The starter battery of a demolition machine stands on the turret's 12 mm steel deck. A strap over its top holds it down and keeps it from moving sideways; two of these parts, one at each end, keep it from sliding lengthwise. The battery is 238 mm long, 129 mm wide and 212 mm high, and weighs 14 kg. It is lifted about 50 mm and drawn out sideways when it is changed. Each stop stands 0.25 mm from the battery. At one end a steel wall, welded to the deck after the stops, stands 9 mm from the battery. Allow for knocks of 5 g as the machine works. Each machine has two, which makes 24 a year.

A low fence is enough here, because the strap does the rest. The part is a strip of S355, 100 mm long, 25 mm high and 6 mm thick, laser-cut, bevelled along one long edge and welded to the deck on that edge.

A 5 g knock is 14 x 9.81 x 5 = 690 N. If all of it pressed on the top edge, the weld line would see 17 N m, and the full section of 100 x 6 mm, which starts 5 mm up, 690 x 20 / (100 x 6² / 6) = 23 MPa. The strip could be thinner, but 6 mm is easier to weld to a 12 mm deck without burning through.

At 100 mm it is shorter than the battery is wide, so the corners stay free. At 25 mm high it touches only the foot of the case and stays below the battery as that is lifted and drawn out. It needs no holes or bends.

A strip with square edges leaves no room for its weld. The battery is 0.25 mm from one side, and at one end the wall is only 9 - 0.25 - 6 = 2.75 mm from the other, too little for a fillet of 4 mm. So one long edge has a bevel of 5 mm at 45 degrees. That edge goes down, with the bevel away from the battery, and the weld fills it and stands out by 2 mm at most. Both ends take the same part, turned round. With 3 mm of sound throat, the weld sees 690 x 25 / (100 x 3² / 6) = 115 MPa, which it bears easily.

CAD program (build123d, mm):

```python
"""Battery stop, drawn flat about its middle: x runs across the battery, y is up from the deck, and z is the thickness, away from the battery."""

from math import asin, atan2, cos, degrees, dist, radians, sin, tan
from build123d import *

def polar(radius, angle, centre=(0, 0)):
    return centre[0] + radius * cos(radians(angle)), centre[1] + radius * sin(radians(angle))


def heading(start, end):
    return degrees(atan2(end[1] - start[1], end[0] - start[0]))


BATTERY_STOP = (100, 25, 6)
STOP_BEVEL = 5  # at 45 degrees; the weld fills it


def outline(*corners):
    """A face of lines and arcs: a corner (x, y) is sharp, (x, y, r) is rounded, and (x, y, r, "eye") goes round a centre."""
    corners, lines, arcs = list(corners), [], []
    if sum(a[0] * b[1] - a[1] * b[0] for a, b in zip(corners, corners[1:] + corners[:1])) < 0:
        corners.reverse()
    for a, b in zip(corners, corners[1:] + corners[:1]):
        ra, rb = (corner[2] if len(corner) == 4 else 0 for corner in (a, b))
        way = heading(a, b) + degrees(asin((ra - rb) / dist(a[:2], b[:2])))
        lines.append([polar(ra, way - 90, a), polar(rb, way - 90, b), way])
    for corner, before, after in zip(corners, lines[-1:] + lines, lines):
        if len(corner) == 3:
            setback = corner[2] * abs(tan(radians(after[2] - before[2]) / 2))
            before[1], after[0] = polar(-setback, before[2], corner), polar(setback, after[2], corner)
        if len(corner) > 2:
            arcs.append(Edge.make_tangent_arc(before[1], polar(1, before[2]), after[0]))
    return Face(Wire([Edge.make_line(a, b) for a, b, _ in lines if dist(a, b) > 1e-6] + arcs))


def oblong(x0, x1, y0, y1, radius=0):
    return outline(*((x, y, radius) if radius else (x, y) for x, y in ((x0, y0), (x1, y0), (x1, y1), (x0, y1))))


def centred(length, width, radius=0):
    return oblong(-length / 2, length / 2, -width / 2, width / 2, radius)


def plate(sketch, thickness, mode=Mode.ADD):
    extrude(sketch, thickness / 2, both=True, mode=mode)


def strip(length, width, thickness):
    with BuildPart() as piece:
        plate(centred(length, width), thickness)
    return piece.part


def make_battery_stop():
    """Its lower edge is bevelled on the side away from the battery, where a fillet has no room."""
    with BuildPart() as piece:
        add(strip(*BATTERY_STOP))
        chamfer(piece.faces().sort_by(Axis.Y)[0].edges().sort_by(Axis.Z)[-1], STOP_BEVEL)
    return piece.part


result = make_battery_stop()
```
